- Carries the tool of an electric slide and joins its push screw to its table. 1,500 a year.
- Datum: tool face, mid-width; heights from the machine plate, which the part passes over.
- Tool: M4 at ±15, heights 6.5 and 26.5; 3 mm dowels at ±15, height 16.5.
- Table: end face 10 behind the tool face, top at height 49. M4 threads at ±19.5 and 3 mm dowels, standing out 3, at ±10, all at height 45.5.
- Push screw: height 15, M5 bolt with 10 mm washer and head 8 across flats. Its key block, 14 wide and 9 high, sits 2.5 deep in the rear face and must slide 0.25 sideways each way.
- No screw head may stand out of the tool face.
- Load: 200 N forwards at the push screw, held by the table; 940 N in a crash.

The plate is 6061-T6, milled from flat bar in two set-ups, tumbled and anodised. It fills the 10 mm between table and tool and runs from height 1.5 to 48.5, so it clears the machine plate.

The bolt's head and washer lie in a recess, 13 mm across and 5 mm deep. From behind, a slot of 15 x 9.1 x 2.5 mm guides the key block, and a 2.5 mm web remains between the two. One tool dowel gets a round hole and the other a 4 mm long slot, so small errors in their distance don't jam the tool.

Two corner notches, 5 mm deep, take the heads of the M4 screws. These screws are the critical point. They sit 3 mm below the upper edge, about which the plate tips, so each feels 200 x 33.5 / 3 / 2 = 1.1 kN in service. In a crash it is about 5.2 kN, and the joint with its 5 mm thick corners has to be proved by test.

CAD program (CadQuery, mm):

```python
"""Front plate."""

import math
import cadquery as cq

AXIS_Z = 15
WIDTH = 46
LEAD_IN = 0.4
BLEND = 0.5
PITCH = {2: 0.4, 2.5: 0.45, 3: 0.5, 4: 0.7, 5: 0.8}
CLEAR = {2: 2.3, 2.5: 2.8, 3: 3.4, 4: 4.3, 5: 5.5}
DRILL_POINT = 140
SLIP = 0.03
DOWEL_D, DOWEL_DEPTH, DOWEL_SLOT = 3, 3.2, 4
PLATE_T = 10
TOP_Z = 49
STRIP_DEPTH = 0.5
STRIP_Z = TOP_Z - STRIP_DEPTH
END_Z = 45.5
CORNER_Y = 19.5
PIN_Y = 10
PIN_IN_PLATE = 3.5
PLATE_Z, PLATE_EDGE = 1.5, 1.5
NOTCH_Y, NOTCH_Z, NOTCH_R, NOTCH_DEPTH, NOTCH_EDGE = 14.5, 41, 4, 5, 1
TOOL_Y, TOOL_Z, TOOL_PITCH, TOOL_THREAD = 15, 16.5, 20, 6
TOOL_HOLES = [(sy * TOOL_Y, TOOL_Z + sz * TOOL_PITCH / 2) for sy in (-1, 1) for sz in (-1, 1)]
BOLT_RECESS_D = 13
BOLT_RECESS = 5
KEY_W, KEY_L, KEY_DEPTH, KEY_R = 9.1, 15, 2.5, 1.6  # slot for the key block


def mirrored(half):
    """A closed outline from its right half."""
    return half + [(-x, y) for x, y in reversed(half)]


def turned(points):
    """A half section of (diameter, z) points, revolved about z."""
    return cq.Workplane("XZ").polyline([(d / 2, z) for d, z in points]).close().revolve(360, (0, 0, 0), (0, 1, 0))


def point_length(d):
    return d / 2 / math.tan(math.radians(DRILL_POINT / 2))


def drilled_depth(size, thread):
    return thread + 3 * PITCH[size]


def bore(d, depth):
    """A drilled hole from the origin toward -z, with its point."""
    return turned([(0, 0), (d, 0), (d, -depth), (0, -depth - point_length(d))])


def tapped(size, thread):
    """A blind thread with the end of its core hole."""
    core, drilled = size - PITCH[size], drilled_depth(size, thread)
    return turned([(0, 0), (size, 0), (size, -thread), (core, -thread), (core, -drilled), (0, -drilled - point_length(core))])


def holes(d, depth, places):
    """Plain holes from the tool face toward -z."""
    return cq.Workplane("XY").pushPoints(places).circle(d / 2).extrude(-depth)


def plate_outline():
    side = WIDTH / 2
    return mirrored([(side - PLATE_EDGE, PLATE_Z), (side, PLATE_Z + PLATE_EDGE), (side, STRIP_Z - PLATE_EDGE), (side - PLATE_EDGE, STRIP_Z)])


def plate_face():
    """The outline of the tool face, with its two notches."""
    side = WIDTH / 2
    return mirrored([(side - PLATE_EDGE, PLATE_Z), (side, PLATE_Z + PLATE_EDGE), (side, NOTCH_Z - NOTCH_EDGE), (side - NOTCH_EDGE, NOTCH_Z),
                     (NOTCH_Y, NOTCH_Z), (NOTCH_Y, STRIP_Z - NOTCH_EDGE), (NOTCH_Y - NOTCH_EDGE, STRIP_Z)])


face = (
    cq.Workplane("XY")
    .polyline(plate_face()).close()
    .extrude(-NOTCH_DEPTH)
    .edges("|Z")
    .edges(cq.selectors.BoxSelector((-NOTCH_Y - 0.1, NOTCH_Z - 0.1, -NOTCH_DEPTH), (NOTCH_Y + 0.1, NOTCH_Z + 0.1, 0)))
    .fillet(NOTCH_R)
)
plate = (
    cq.Workplane("XY", origin=(0, 0, -PLATE_T))
    .polyline(plate_outline()).close()
    .extrude(PLATE_T - NOTCH_DEPTH)
    .union(face)
    .cut(holes(BOLT_RECESS_D, BOLT_RECESS, [(0, AXIS_Z)]))
    .faces(">Z").edges().fillet(BLEND)
    .cut(holes(CLEAR[5], PLATE_T, [(0, AXIS_Z)]))
    .cut(holes(CLEAR[4], PLATE_T, [(s * CORNER_Y, END_Z) for s in (-1, 1)]))
)

# Tool interface: a 3 H7 dowel hole and its slot, and four M4 on 30 x 20.
slot = cq.Workplane("XY").center(TOOL_Y, TOOL_Z).slot2D(DOWEL_SLOT, DOWEL_D).extrude(-DOWEL_DEPTH)
mouths = cq.selectors.BoxSelector(
    (-TOOL_Y - DOWEL_SLOT, TOOL_Z - DOWEL_D, -1), (TOOL_Y + DOWEL_SLOT, TOOL_Z + DOWEL_D, 1), boundingbox=True
)
plate = (
    plate
    .cut(holes(DOWEL_D, DOWEL_DEPTH, [(-TOOL_Y, TOOL_Z)]))
    .cut(slot)
    .faces(">Z").edges(mouths).chamfer(LEAD_IN)
)
thread = tapped(4, TOOL_THREAD)
for y, z in TOOL_HOLES:
    plate = plate.cut(thread.translate((y, z, 0)))

key = (
    cq.Workplane("XY", origin=(0, AXIS_Z, -PLATE_T))
    .rect(KEY_L, KEY_W)
    .extrude(KEY_DEPTH)
    .edges("|Z").fillet(KEY_R)
)
plate = plate.cut(key)

pin = bore(DOWEL_D + SLIP, PIN_IN_PLATE + 1).rotate((0, 0, 0), (1, 0, 0), 180)
for s in (-1, 1):
    plate = plate.cut(pin.translate((s * PIN_Y, END_Z, -PLATE_T)))

result = plate
```
